Both ends of a servo motor's rotor core are closed by a ring that also serves for balancing. Positions are from the shaft's axis and the core's end face.

What it has to do:
- Sit tight on a shaft seat 30.06 mm across, at up to 3,000 rpm, and keep the sheets together.
- Fit between the core and a shaft collar that stands 3 mm from it at the front end.
- Clear five studs on the core's end face, 2 mm across and 0.3 mm high, at radius 30 mm and every 72°.
- Take small correcting weights at many angles, without drilling chips near the magnets.
- Not short-circuit the magnets, which lie between radii 36.5 and 40 mm, right beside it.
- Pass through a stator bore of 82 mm when the rotor is inserted.

The maker needs 40,000 a year.

A steel ring beside the magnets would lead part of their field from pole to pole. I use brass C260, which isn't magnetic and stamps cleanly.

The ring is blanked and pierced 3 mm thick, the room that the collar leaves. Its bore is then turned to 30 mm, because the pierced edge of a sheet this thick is too rough for a press fit 0.06 mm tight. A 0.5 mm chamfer on one side leads it onto the shaft.

The outside is 76 mm. That covers the sheets and the foot of the magnets, and leaves 3 mm a side to the stator's bore.

Ten holes of 5 mm lie at radius 30 mm. Every second one clears a stud. All ten take balancing putty, so weight can be added every 36° and nothing has to be cut away.

The model, in FreeCAD:

```python
"""Balance ring."""

import math

import FreeCAD as App
import Part
from FreeCAD import Vector

LEAD_IN = 0.5
POLES = 10
ROTOR_BORE = 30
ROTOR_LOCK_R = 30
BALANCE_D, BALANCE_T, BALANCE_HOLE = 76, 3, 5


def polar(r, angle):
    return r * math.cos(math.radians(angle)), r * math.sin(math.radians(angle))


BALANCE_HOLES = [polar(ROTOR_LOCK_R, 360 / POLES * k) for k in range(POLES)]

ring = Part.makeCylinder(BALANCE_D / 2, BALANCE_T)
ring = ring.cut(Part.makeCylinder(ROTOR_BORE / 2, BALANCE_T + 2, Vector(0, 0, -1)))
for x, y in BALANCE_HOLES:  # take balancing putty, and clear the interlocks
    ring = ring.cut(Part.makeCylinder(BALANCE_HOLE / 2, BALANCE_T + 2, Vector(x, y, -1)))
ring = ring.cut(
    Part.makeCone(ROTOR_BORE / 2, ROTOR_BORE / 2 + LEAD_IN, LEAD_IN, Vector(0, 0, BALANCE_T - LEAD_IN))
)

result = ring
Part.show(result)
```
